A steering actuator, 79 mm across, hangs output-down beneath the end of a rover's suspension beam, and this part joins the two. The datum is the actuator's rear face and its axis. From that face rises a 57 mm boss, 10.5 mm high, with six M3 threads round it on 68 mm. A 13 x 6 mm plug leaves the boss sideways toward the rover's middle, its centre 5.25 mm up, and its lead runs on that way with some slack. The beam is 30 mm wide, runs in the plug's direction, and has its flat underside 17.5 mm up. Three M4 screws come down through it, 26 and 10 mm from the axis on the plug's side and 6 mm on the other. The joint sees 9 N m of steering torque, 700 N upward in a landing, and 25.6 N m of sideways tilt. Sixteen a year.

Most of the shape is round, so it is turned from 6061 and then milled. A cup 11 mm deep fits over the boss and centres the actuator, and six M3 screws with sunk heads hold it.

The roof above is 7.5 mm thick. A groove 1 mm deep and 30.1 mm wide takes the beam and keeps the cap from twisting under the 9 N m. That leaves 6.5 mm for the M4 threads. In sideways tilt the cap levers on the beam's edge, 15 mm from the screws: 25.6 / 0.015 = 1.7 kN, or about 570 N a screw.

A 22 mm notch lets the plug out. At the rim it is open to the top as well, so that no edge of the roof can rub the slack lead. The opening ends 2.5 mm short of the nearest M4 hole. The outside matches the actuator at 79 mm, and the cap is 18.5 mm high.

The part in build123d (millimetres):

```python
"""Steering cap."""

from math import cos, radians, sin
from build123d import *

CLEAR = {2.5: 2.9, 3: 3.4, 4: 4.5, 5: 5.5}
LEAD_IN = 0.5
SEAM = 0.1
ROCKER_W = 30
NOSE_SCREWS = (-26, -10, 6)
DRIVE_D = 79
DRIVE_BACK_D = 57
DRIVE_PCD = 68
CAP_H = 18.5
CAP_GROOVE = 1
GROOVE_LEAD = 0.3
CUP_DEPTH, CUP_NOTCH, CUP_NOTCH_R, CUP_CBORE, CAP_GAP = 11, 22, 4.5, 4.5, 9
UP, DOWN = (Align.CENTER, Align.CENTER, Align.MIN), (Align.CENTER, Align.CENTER, Align.MAX)


def facing(point, way):
    """A place whose z axis points along way."""
    return Plane(origin=point, z_dir=way).location


def ring(d, count=6, start=0):
    return [(d / 2 * cos(a), d / 2 * sin(a)) for k in range(count) for a in [radians(start + 360 * k / count)]]


def on(z, points):
    return [(x, y, z) for x, y in points]


def both_ends(half):
    """A closed outline from its +x half."""
    return half + [(-x, y) for x, y in half[::-1]]


def sink(d, depth):
    Cylinder(d / 2, depth, align=DOWN, mode=Mode.SUBTRACT)


def seat(d, depth, lead=LEAD_IN):
    """A bore with a lead-in chamfer."""
    sink(d, depth)
    Cone(d / 2, d / 2 + lead, lead, align=DOWN, mode=Mode.SUBTRACT)


CUP_BORE = DRIVE_BACK_D + 0.05


def drive_cup(height):
    """The cup that takes an actuator's back, with a notch for its plug."""
    with BuildPart() as cup:
        Cylinder(DRIVE_D / 2, height, align=UP)
        chamfer(cup.edges().filter_by(GeomType.CIRCLE), LEAD_IN)
        with Locations(facing((0, 0, 0), (0, 0, -1))):
            seat(CUP_BORE, CUP_DEPTH)
        with Locations((0, -DRIVE_D / 2, 0)):
            Box(CUP_NOTCH, DRIVE_D / 2, CUP_DEPTH, align=UP, mode=Mode.SUBTRACT)
        with Locations(*on(height, ring(DRIVE_PCD))):
            sink(CLEAR[3], height)
            sink(6, CUP_CBORE)
    return cup.part


def cap_gap():
    """Under the beam the plug's notch is open to the top, so that no edge passes the lead"""
    with BuildSketch() as gap:
        with Locations((0, -DRIVE_D / 2)):
            RectangleRounded(CUP_NOTCH, 2 * CAP_GAP, CUP_NOTCH_R)
    return gap.sketch


with BuildPart() as cap:
    add(drive_cup(CAP_H))
    extrude(cap_gap(), CAP_H, mode=Mode.SUBTRACT)
    with BuildSketch(Plane.XZ):
        wall = (ROCKER_W + SEAM) / 2
        Polygon(*both_ends([(wall, CAP_H - CAP_GROOVE), (wall, CAP_H - GROOVE_LEAD), (wall + GROOVE_LEAD, CAP_H)]), align=None)
    extrude(amount=DRIVE_D, both=True, mode=Mode.SUBTRACT)
    with Locations(*[(0, y, CAP_H) for y in NOSE_SCREWS]):
        sink(4, CAP_H - CUP_DEPTH)

result = cap.part
```
